- End plate of an arm's base beam, by which the arm is bolted to its column and can be taken off again.
- Datum: centre of the bolt pattern, on the joint face.
- Mates with a column flange that has four M12 threads, 132 mm apart across and 60 mm apart in height.
- Beam behind it: two upright 12.7 mm plates, outer faces 88.9 mm apart, from 40 mm below the datum to 42 above, and a 15.9 mm sole under them. All are welded to this piece.
- Load: up to 4.3 kN m, which opens the joint at the bottom.
- Screws go in from the arm's side, with 18 mm heads.
- Quantity: 240 a year.

The moment decides the thickness. The joint pivots on its top edge, 86 mm above the lower screws, so each of those takes 4.3 kN m / (2 x 86 mm) = 25 kN. The screws stand 21.5 mm outside the beam's walls, and that lever bends the plate with 537 N m. Over half the plate's height, 56 mm, at 15.88 mm thick, that makes about 228 MPa. S235 would be at its limit, so this is S355.

It is a plain laser-cut rectangle, 170 x 112 mm with 8 mm corners. The height covers the beam and reaches the underside of the sole, so that edge can be welded too. The width leaves 19 mm from each screw to the plate's edge, and 12.5 mm between a screw's head and the wall for the weld.

The holes are 13.5 mm clearance, since the threads are in the other flange.

The part in build123d (millimetres):

```python
"""Arm flange."""

from build123d import *

T16 = 15.88
CLEAR = {4: 4.5, 5: 5.5, 6: 6.6, 8: 9, 10: 11, 12: 13.5}  # ISO 273, medium


def grid(centre, across, along):
    return [(centre[0] + i * across / 2, centre[1] + j * along / 2) for i in (-1, 1) for j in (-1, 1)]


FLANGE_W = 170
FLANGE_H = 112
FLANGE_BOLTS = grid((0, 0), 132, 60)


def holes(points, d):
    with Locations(*points):
        Hole(d / 2)


with BuildPart() as flange:
    with BuildSketch():
        RectangleRounded(FLANGE_W, FLANGE_H, 8)
    extrude(amount=T16)
    holes(FLANGE_BOLTS, CLEAR[12])

result = flange.part
```
